Two of these plates hang under the top plate of a camera head and hold the tilt shaft between them; that makes 200 a year. The shaft's axis is the datum, with the top plate's underside 75 mm above it. Each shaft end has a flanged bearing, 26 mm outside and 5 mm wide, and a 6 mm seal of the same diameter, and loads it with up to 200 N. On one side a worm drive bolts on with two M4 screws 37 mm forward and 14 mm up and down. It must keep its distance from the shaft, and pushes with 160 N. A 5 mm stop pin sits 18.6 mm forward and 3.8 mm up. Cover posts need M3 threads 43 mm forward and back, 29 mm up. A circuit board stands off the rear edge, on M3 threads 15 mm up and 27 mm down. Each plate carries a home sensor on an M3 thread 14 mm forward: 18.5 mm down on the worm drive's side, 57.3 mm up on the other. That other side also holds a cable clip, on an M4 thread 13 mm back and 34.5 mm up.

I want one plate for both sides, so every cross hole goes through, and each side uses what it needs. It is laser-cut from 10 mm 6061. The bearing and seal share one bored seat, and their 11 mm is covered because the bearing's flange stands outside the plate.

The seat, the pin hole and the drive's dowel hole and slot are milled in one set-up, which fixes the worm's distance from the shaft. The plate is then stood up, located by that seat, and its top edge is faced and reamed for two 3 mm dowels. So the two seats line up under the top plate without adjusting. Two M4 threads in that edge hold it.

An arm reaches back to the rear cover post. The front corner is cut away below, and a window of 18 × 36 mm lightens the upper part. The rear edge is straight for the board.

The model, in CadQuery:

```python
"""Tilt cheek. Drawn upright: x runs to the rear, y up, and the shaft's axis lies at x = 0, y = -732. Its top edge is milled square, and dowelled."""

import math
import cadquery as cq

LEAD_IN = 0.5
PITCH = {3: 0.5, 4: 0.7, 5: 0.8, 6: 1, 8: 1.25, 10: 1.5}  # ISO 261 coarse
CLEAR = {3: 3.4, 4: 4.5, 5: 5.5, 6: 6.6, 8: 9}  # ISO 273 medium
F6803 = (17, 26, 5, 28, 1.1)
SEAT_FIT = 0.01  # comes off a bearing's seat, about K7; journals are on size, and flanges, shoulders and circlips locate the rings
DOWEL_SLOT = (1, 0.03)  # longer and wider than the second dowel of a pair, which only keeps its piece from turning


def polar(radius, angle, about=(0, 0)):
    return about[0] + radius * math.cos(math.radians(angle)), about[1] + radius * math.sin(math.radians(angle))


TILT_Z = -732
TOP_Z = -657
TILT_CHEEK_T = 10
TILT_CHEEK_Y = (-49, 19)
TILT_CHEEK_END = -764
TILT_CHEEK_TOP_HOLES = (-40, 14)
TILT_CHEEK_DOWELS = (-33, 7.5)
HEAD_SIDE_SCREW = (43, -703)  # the rear cover post; the front one lies at -x
TILT_STOP = 94
TILT_PIN_D = 5
TILT_PIN_R = 19
POD_LEAD_D = 2.5
POD_CLIP = (13, TILT_Z + 24)
WORM_Z = 26
DRIVE_HOLES = [(-14, 37), (14, 37)]
DRIVE_DOWELS = [(-22, 29), (22, 42)]
HEAD_HOLES = (72, 42)
HEAD_BOARD_Z = -738


def tap(body, places, d, depth):
    """A blind thread, drilled three pitches deeper."""
    body = body.pushPoints(places).hole(d, depth)
    return body.pushPoints(places).hole(d - PITCH[d], depth + 3 * PITCH[d])


def dowel_holes(body, pair, d):
    """Through a plate, for a pair of dowels: a hole, and a slot that points at it."""
    (x0, y0), (x, y) = pair
    angle = math.degrees(math.atan2(y - y0, x - x0))
    body = body.pushPoints([(x0, y0)]).hole(d)
    return body.pushPoints([(x, y)]).slot2D(d + DOWEL_SLOT[0], d + DOWEL_SLOT[1], angle).cutThruAll()


PAN_WHEEL_Z = TOP_Z - WORM_Z
TILT_DRIVE_DOWELS = [(-v, TILT_Z + u) for u, v in DRIVE_DOWELS]
HOME_SCREWS = {1: (-14, PAN_WHEEL_Z + 8.3), -1: (-14, TILT_Z - 18.5)}  # for the home sensors; -1 is the worm drive's side, 1 the other
TILT_CAM_ARC = 360 - 2 * (TILT_STOP + math.degrees(math.asin(TILT_PIN_D / 2 / TILT_PIN_R)))
TILT_PIN = polar(TILT_PIN_R, 90 + TILT_CAM_ARC / 2, (0, TILT_Z))
POD_CLIP_SCREW = (POD_CLIP[0], POD_CLIP[1] + POD_LEAD_D + 8)
HEAD_POSTS_Z = [HEAD_BOARD_Z + k * HEAD_HOLES[1] / 2 for k in (-1, 1)]

(x0, x1), (arm, z), t = TILT_CHEEK_Y, HEAD_SIDE_SCREW, TILT_CHEEK_T

# the plate, with its rounded corners and its window
p = (
    cq.Workplane("XY")
    .polyline([
        (x0, TOP_Z), (x1, TOP_Z), (x1, z + 6), (arm + 6, z + 6), (arm + 6, z - 6),
        (x1, z - 6), (x1, TILT_CHEEK_END), (-16, TILT_CHEEK_END), (x0, TILT_Z - 22),
    ])
    .close()
    .extrude(t)
)
p = p.edges("|Z and >X").fillet(4)
p = p.edges("|Z").filter(lambda e: abs(e.Center().x - x1) < 0.01 and e.Center().y < TOP_Z - 1).fillet(2)
p = p.edges("|Z").filter(lambda e: e.Center().x < -10 and e.Center().y < TILT_Z - 20).fillet(6)
window = cq.Workplane("XY", origin=(-27, -692, 0)).rect(18, 36).extrude(t).edges("|Z").fillet(6)
p = p.cut(window)

# the bearing's seat, with a lead-in at both ends
p = p.copyWorkplane(cq.Workplane("XY", origin=(0, 0, t)))
p = p.pushPoints([(0, TILT_Z)]).hole(F6803[1] - SEAT_FIT)
p = p.edges(cq.selectors.RadiusNthSelector(-1)).chamfer(LEAD_IN)

# through holes
p = p.copyWorkplane(cq.Workplane("XY", origin=(0, 0, t)))
p = p.pushPoints([(-v, TILT_Z + u) for u, v in DRIVE_HOLES]).hole(CLEAR[4])
p = p.pushPoints([(-arm, z), (arm, z), *HOME_SCREWS.values()]).hole(3)
p = dowel_holes(p, TILT_DRIVE_DOWELS, 3)
p = p.pushPoints([TILT_PIN]).hole(TILT_PIN_D)
p = p.pushPoints([POD_CLIP_SCREW]).hole(4)

# top edge
p = p.copyWorkplane(cq.Workplane(cq.Plane(origin=(0, TOP_Z, t / 2), xDir=(1, 0, 0), normal=(0, 1, 0))))
p = tap(p, [(x, 0) for x in TILT_CHEEK_TOP_HOLES], 4, 9)
p = p.pushPoints([(x, 0) for x in TILT_CHEEK_DOWELS]).hole(3, 8)

# rear edge
p = p.copyWorkplane(cq.Workplane("YZ", origin=(x1, 0, t / 2)))
p = tap(p, [(y, 0) for y in HEAD_POSTS_Z], 3, 7)

result = p
```
